A sealed gripper's sliding jaws reach the outside through round shafts, on which a lip seal with wiper runs. Datum: the inner jaw's end face, y outwards, in mm.

- Inner jaw: end face 21 x 25.5, M6 thread on the axis, 10 mm sleeve standing out 3.3, 3 mm dowel hole at (7.5, 6).
- Lip seal: for a 30 mm shaft, at y 10.8 to 15.3 when closed. The shaft moves 10 outwards through it and is pushed into it at assembly.
- Tool carrier: 30 mm pilot bore, 3 deep, whose floor lies at y 20. Four M5 screws in a diamond, 22.5 across; 4 mm dowel at (-6.5, -6.5).
- Grip: 405 N outwards, 68.5 to one side of the axis.
- Coolant and swarf outside; none may creep in along the screw.
- Millions of strokes; 1,600 a year.

The seal decides the surface: 420 stainless, turned, ground, hard chromed and polished. The bare shaft is 29.92 mm, and with its chrome it clears the carrier's pilot by 0.04 mm. A 20° cone at the outer end opens the seal's lips at assembly. At full opening the seal still lies 0.7 mm from the inner end, just beyond the 0.5 mm chamfer.

One M6 screw in an 11 mm counterbore holds the shaft. Keeping the whole 21 mm joint face in contact needs about 405 + 6 x 405 x 68.5/21 = 8.3 kN of preload, and a class 12.9 screw at 14 N·m gives over 11 kN. Sleeve and dowel fix position and angle. An O-ring round the sleeve, in a recess 1.2 mm deep, shuts the path along the screw.

The weak spot is outside the M5 threads, where 1.2 mm of wall remains, and less in the cone.

The model, in OpenSCAD:

```openscad
// Round jaw. The round jaw extension, on whose hard chrome the lip seal runs. Origin: the base jaw's end.

$fn = 96;
eps = 0.01;

PITCH = [[2, 0.4], [3, 0.5], [4, 0.7], [5, 0.8], [6, 1.0]];
CLEAR = [[3, 3.4], [4, 4.5], [5, 5.5], [6, 6.6]];  // ISO 273 medium
SLEEVE_D = 10;
SLEEVE_SEAT = 3.5;  // depth of a bored sleeve seat
DOWEL_SEAT = 5;
DOWEL_PRESS = 0.02;  // the hole that keeps a dowel is reamed so much under size; the other is H7
EDGE = 0.5;  // chamfers on outer edges and shaft ends
LEAD_IN = 0.3;  // chamfers in seats and dowel holes
SEAL_RAMP = 20;  // angle and length of the cone that leads a shaft into its seal, ISO 3601-2
SEAL_LEAD = 1.5;
SHAFT_PLAY = 0.04;  // comes off every shaft that sits in an H7 bore; this is what is left after coating
CHROME = 0.02;
JAW_DOWEL = [7.5, 6];
JAW_DOWEL_D = 3;
ROUND_D = 30;
ROUND_L = 20;
ROUND_PLAY = SHAFT_PLAY + 2 * CHROME;
ROUND_CBORE = 11;
ROUND_CBORE_DEPTH = 8;
ROUND_THREAD = 10;
ROUND_SEAT_D = 13.7;
ROUND_SEAT_DEPTH = 1.2;
ROUND_DOWEL = [-6.5, -6.5];  // clocks the carrier
DOWEL_D = 4;
CARRIER_PCD = 22.5;
CARRIER_SCREWS = [for (p = [[1, 0], [0, 1], [-1, 0], [0, -1]]) CARRIER_PCD / 2 * p];

// Children at each [x, z] spot, with their z along +y, or along -y if way is -1.
module on_y(y, spots, way = 1) {
    for (s = spots)
        translate([s[0], y, s[1]])
            rotate([-90 * way, 0, 0])
                children();
}

// A hole down from the origin, with a lead-in chamfer if it takes a sleeve, pin or shaft.
module hole(d, depth, lead = 0) {
    translate([0, 0, -depth])
        cylinder(d = d, h = depth + eps);
    if (lead > 0)
        translate([0, 0, -lead])
            cylinder(r1 = d / 2, r2 = d / 2 + lead + eps, h = lead + eps);
}

// A shaft under the origin, whose upper end is a cone that opens the seal.
module seal_shaft(d, length) {
    r = d / 2;
    rotate_extrude()
        polygon([
            [0, -length],
            [r - EDGE, -length],
            [r, -length + EDGE],
            [r, -SEAL_LEAD],
            [r - SEAL_LEAD * tan(SEAL_RAMP), 0],
            [0, 0]
        ]);
}

// A blind thread is drilled three pitches deeper.
function core_depth(m, thread) = thread + 3 * lookup(m, PITCH);

module tapped(m, thread) {
    hole(m, thread);
    hole(m - lookup(m, PITCH), core_depth(m, thread));
}

difference() {
    on_y(ROUND_L, [[0, 0]])
        seal_shaft(ROUND_D - ROUND_PLAY, ROUND_L);

    on_y(ROUND_L, [[0, 0]]) {
        hole(ROUND_CBORE, ROUND_CBORE_DEPTH);
        hole(lookup(6, CLEAR), ROUND_L);
    }
    on_y(ROUND_L, CARRIER_SCREWS)
        tapped(5, ROUND_THREAD);
    on_y(ROUND_L, [ROUND_DOWEL])
        hole(DOWEL_D - DOWEL_PRESS, DOWEL_SEAT, LEAD_IN);
    on_y(0, [[0, 0]], -1)
        hole(ROUND_SEAT_D, ROUND_SEAT_DEPTH);
    on_y(ROUND_SEAT_DEPTH, [[0, 0]], -1)
        hole(SLEEVE_D, SLEEVE_SEAT - ROUND_SEAT_DEPTH, LEAD_IN);
    on_y(0, [JAW_DOWEL], -1)
        hole(JAW_DOWEL_D - DOWEL_PRESS, DOWEL_SEAT, LEAD_IN);
}
```
